Each pole (400 V, 7.8 A) of a motor controller's isolator has one slice of a stack, which guides the moving contact, holds the fixed ones and confines the arcs. From the shaft's axis, y to the back, a cam with an 8.9 mm hub sweeps 8.2 mm, and a plunger 3 mm wide pushes a 36 mm bridge from y 10.4 back by 3.1 mm against a 4.6 mm spring that ends at y 18.45; on each side stand a U-shaped contact of 1 mm strip, web at x 9.8 and legs at y ±8, an M3 terminal at x 15.5, screw from the front, wire from the side, nut 6 x 9.8 x 3 mm, and two steel splitters, 5.5 x 10.4 x 1 mm, at x 22.25, y 9.4 and 11.6. Slices repeat every 12 mm on M3 tie screws at x ±22.5, the housing's floor is at y 22; 30,000 are needed yearly.

All rooms open toward one side, and the next slice is their lid. So the contacts, nuts and splitters drop in from that side, and a plain two-part mould forms everything. Glass-filled, flame-retardant polyamide stands beside the arcs.

A floor 1.8 mm thick parts each pole from the next and leaves a chamber 10.2 mm high. The cam's hub turns in it. A 1 mm partition before the arc chamber guides the plunger in a slot, 3.4 mm wide at its mouth.

The contacts' webs stand in slots. Pockets behind the terminals keep the nuts from turning. At each front corner a post separates the screwdriver's opening from the wire's.

The splitters stand in grooves that begin in a raised pad. Behind them, notches 4 mm wide and 2 mm deep let the arc's gas out through the back wall. Two 5.4 mm spigots round the tie screws line each slice up with the one before.

The part in CadQuery (millimetres):

```python
"""Contact stage. One pole: the cam's room in the middle, the arc chamber behind it, and a terminal bay at each front corner."""

import math
import cadquery as cq

M3_CLEAR = 3.4
DRAFT = 0.5
PLAY = 0.2
STAGE, STAGE_R, STAGE_WALL, STAGE_BLEND = (54, 40), 3, 1.5, 0.4
STAGE_PITCH = 12
STAGE_FLOOR = 1.8
TIE_PITCH = 45
TIE_SPIGOT = 5.4
TIE_SPIGOT_HEIGHT = 1.5
CAM = 9
CAM_RISE = 3.7
CAM_IDLE = 0.6
PLUNGER = 3
STRIP_T = 1
YOKE_X = (9.8, 19)
YOKE_HALF = 8
TIP_HEIGHT = 1.2
TIP_X = 15.5
TERMINAL_NUT = (6, 9.8, 3)
BRIDGE = 36
SPLITTER = (5.5, 10.4, 1)
SPLITTER_X = 22.25
SPLITTER_YS = (9.4, 11.6)
SPLITTER_PAD, SPLITTER_SEAT, SPLITTER_RIB, SPLITTER_PLAY = 1.5, 2, 1.4, 0.16
BAY_POST = (TIP_X + 4.5, -YOKE_HALF - 6)  # the inner corner of the post between a terminal bay's two openings
CONTACT_SPRING = dict(wire=0.5, outer=4.6, active_coils=4, free_length=9, fitted_length=7.05)
CHAMBER = STAGE_PITCH - STAGE_FLOOR
BRIDGE_Y = YOKE_HALF + 2 * TIP_HEIGHT
QUADRANTS = [(1, 1), (-1, 1), (-1, -1), (1, -1)]


def level(z):
    return cq.Workplane("XY", origin=(0, 0, z))


def rounded(points, z, grow=0.0):
    """A wire at a level through corners (x, y, radius), listed anticlockwise, and grown all round."""
    bends = []
    for before, (x, y, radius), after in zip(points[-1:] + points[:-1], points, points[1:] + points[:1]):
        come = cq.Vector(x - before[0], y - before[1]).normalized()
        go = cq.Vector(after[0] - x, after[1] - y).normalized()
        corner = cq.Vector(x, y) + cq.Vector(come.y + go.y, -come.x - go.x) * (grow / (1 + come.dot(go)))
        turn = math.atan2(come.cross(go).z, come.dot(go))
        radius = radius and radius + (grow if turn > 0 else -grow)
        reach, inset = radius * math.tan(abs(turn) / 2), radius / math.cos(turn / 2) - radius
        bends.append((radius, corner - come * reach, corner + (go - come).normalized() * inset, corner + go * reach))
    outline = level(z).moveTo(bends[0][1].x, bends[0][1].y)
    for (radius, _, middle, end), following in zip(bends, bends[1:] + bends[:1]):
        if radius:
            outline = outline.threePointArc(middle, end)
        outline = outline.lineTo(following[1].x, following[1].y)
    return outline.close().val()


def drafted(points, start, end, draft, blend=0.0):
    """The outline raised from one level to another, narrowing by the draft on its way; a blend rounds its far end."""
    narrowing = abs(end - start) * math.tan(math.radians(draft))
    body = cq.Workplane(obj=cq.Solid.makeLoft([rounded(points, start), rounded(points, end, -narrowing)], True))
    return body.edges(">Z" if end > start else "<Z").fillet(blend) if blend else body


def oblong(xs, ys, radius=0.0):
    """The corners of a rectangle between two x and two y."""
    (x0, x1), (y0, y1) = sorted(xs), sorted(ys)
    return [(x0, y0, radius), (x1, y0, radius), (x1, y1, radius), (x0, y1, radius)]


def about(middle, size):
    return middle - size / 2, middle + size / 2


def mirrored(half):
    """The right half of an outline, from below upward, and its mirror image."""
    return half + [(-x, y, r) for x, y, r in reversed(half) if x]


def fourfold(quarter):
    """The upper right quarter of an outline, continued all round."""
    return [(sx * x, sy * y, r) for sx, sy in QUADRANTS for x, y, r in quarter[:: sx * sy]]


def quartered(points):
    """An outline in the upper right quarter, and its three mirror images."""
    return [[(sx * x, sy * y, r) for x, y, r in points[:: sx * sy]] for sx, sy in QUADRANTS]


STAGE_OUTLINE = fourfold([(STAGE[0] / 2, STAGE[1] / 2, STAGE_R)])
STAGE_INSIDE = [size / 2 - STAGE_WALL for size in STAGE]
TIES = [(side * TIE_PITCH / 2, 0) for side in (-1, 1)]
SPLITTERS = [(side * SPLITTER_X, y) for side in (-1, 1) for y in SPLITTER_YS]


def stage_blank(depth):
    """A slice of the block, with the two spigots that enter the slice before it."""
    spigots = level(0).pushPoints(TIES).circle(TIE_SPIGOT / 2).extrude(TIE_SPIGOT_HEIGHT)
    blank = drafted(STAGE_OUTLINE, 0, -depth, DRAFT).union(spigots).edges(">Z").chamfer(0.3)
    for x, y in TIES:
        blank = blank.cut(
            cq.Solid.makeCone(M3_CLEAR / 2 + 0.1, M3_CLEAR / 2 - 0.05, depth + TIE_SPIGOT_HEIGHT, cq.Vector(x, y, -depth))
        )
    return blank


(inner_x, inner_y), far, floor = STAGE_INSIDE, STAGE[0], -STAGE_FLOOR
cam_room, guide, bulkhead = CAM / 2 + CAM_RISE + 2 * PLAY, PLUNGER / 2 + PLAY, BRIDGE_Y - CAM_IDLE - PLAY
slot, island, (left, right), post = (YOKE_X[0] - PLAY, YOKE_X[0] + STRIP_T + PLAY), YOKE_HALF - STRIP_T - 0.1, about(TIP_X, TERMINAL_NUT[0] + 2 * PLAY), BAY_POST
round_cam = [(cam_room, -cam_room, 4), (cam_room, cam_room, 4), (guide, cam_room, 0.3), (guide, bulkhead, 0.3), (slot[0], bulkhead, 2)]
bay = [(slot[0], -far, 0), (post[0], -far, 0), (*post, 1), (far, post[1], 0), (far, -island, 0)]
nut, ledge = (right - left) / 2, TERMINAL_NUT[2] + PLAY - island
relief = [(TIP_X + x, y, r) for x, y, r in mirrored([(nut, -island, 0.3), (nut, ledge, 0.55), (2, ledge, 0.4), (2, -1, 1)])] + [(slot[1], -island, 0.9)]
spring = CONTACT_SPRING["outer"] / 2 + 0.4
spring_seat = [(spring + 1.3, inner_y, 0.6), (spring + 1.3, inner_y - 1.2, 0.4), (spring, inner_y - 1.2, 0.4), (spring, inner_y, 0.55)]
arc_chamber = [(inner_x, island, 0.6), (inner_x, inner_y, 1.5), *spring_seat]
rooms = [mirrored(round_cam + bay + relief + [(x, -y, r) for x, y, r in reversed(relief)] + arc_chamber)]
rooms.append(oblong(about(0, 2 * (slot[0] - STAGE_WALL)), (-inner_y, -cam_room - STAGE_WALL), 1))
rooms += [oblong((side * (post[0] + STAGE_WALL), side * inner_x), (-inner_y, post[1] - STAGE_WALL), 1) for side in (1, -1)]
rooms += quartered(oblong((right + STAGE_WALL, inner_x), (TIE_SPIGOT / 2 + 1, island - 1.3), 0.6))

stage = stage_blank(STAGE_PITCH)
for room in rooms:
    stage = stage.cut(drafted(room, -STAGE_PITCH, floor, DRAFT, blend=STAGE_BLEND))
stage = stage.cut(level(0).circle(CAM / 2 + PLAY).extrude(floor))
stage = stage.cut(level(-STAGE_PITCH).pushPoints(TIES).circle((TIE_SPIGOT + PLAY) / 2).extrude(TIE_SPIGOT_HEIGHT + PLAY))
for side in (1, -1):  # the plunger's guide, the splitters' pad and ribs, and a vent toward the mounting face
    stage = stage.union(drafted(oblong((side * guide, side * (spring + 0.5)), (bulkhead - 1, inner_y + 1)), floor, floor - 1, 1))
    for reach, top in ((BRIDGE / 2 + 0.5, floor - SPLITTER_PAD), (inner_x - SPLITTER_RIB, -STAGE_PITCH)):
        stage = stage.union(drafted(oblong((side * reach, side * (inner_x + 1)), (island - 1, SPLITTER_YS[1] + 1.8), 0.5), floor, top, DRAFT))
    stage = stage.cut(drafted(oblong(about(side * (SPLITTER_X - 1), 4), (inner_y - 1, far)), -STAGE_PITCH, 2 - STAGE_PITCH, 3))
# the splitters' grooves, which the next slice shuts
grooves = (
    level(-STAGE_PITCH)
    .pushPoints(SPLITTERS)
    .rect(SPLITTER[0] + 2 * PLAY, SPLITTER[2] + 2 * SPLITTER_PLAY)
    .extrude(CHAMBER - SPLITTER_PAD + SPLITTER_SEAT, taper=DRAFT)
)
stage = stage.cut(grooves)

result = stage
```
